Carbon arm tubes on a drone are held in metal sleeves by M4 screws from above and below, and tightening them must not crush the tube. Design the piece that stands inside the tube between the two screws. The tube is an octagon with 29 mm of clear height at its middle and a 1.5 mm wall, drilled 4.5 mm top and bottom. The screws reach 7 mm inward past the tube's inner face. Motor wires run along the tube on both sides of the piece and leave 7 mm between them. It is put in from the tube's open end and stays for good; 1,200 are needed a year.

The piece is a pillar that takes the screws' clamping force, so the tube's walls are pinched against its ends and can't be drawn together. At 1,200 a year it should be as plain as possible: 6061-T6 round bar, sawn to length and tapped M4 at both ends.

The wires settle the diameter. They leave 7 mm, and 6.5 mm passes between them while keeping 1.25 mm of metal round the thread. The length is 28.9 mm, 0.1 mm under the tube's clear height, so it slides in upright and glue fills the rest.

Each thread is 9 mm deep for 7 mm of screw, so no screw bottoms before it clamps. Nearly 11 mm of solid bar remains between the two holes. A 0.3 mm chamfer at each end eases it along the tube.

The part in build123d (millimetres):

```python
"""Tube stay."""

from build123d import *

GLUE_GAP = 0.1
TUBE = (28, 32, 6, 4)
TUBE_WALL = 1.5
TUBE_STAY = (6.5, TUBE[1] - 2 * TUBE_WALL - GLUE_GAP, 4, 9)
TOP = (Align.CENTER, Align.CENTER, Align.MAX)


def facing(point, direction):
    """A place whose z points along direction."""
    return Plane(origin=point, z_dir=direction).location


def make_stay(diameter, length, thread_d, depth):
    """Pillar glued across a tube: its two screws clamp the walls against it, and can't crush the tube."""
    with BuildPart() as stay:
        Cylinder(diameter / 2, length)
        chamfer(stay.edges().filter_by(GeomType.CIRCLE), 0.3)
        with Locations(*[facing((0, 0, end * length / 2), (0, 0, end)) for end in (1, -1)]):
            Cylinder(thread_d / 2, depth, align=TOP, mode=Mode.SUBTRACT)
    return stay.part


result = make_stay(*TUBE_STAY)
```
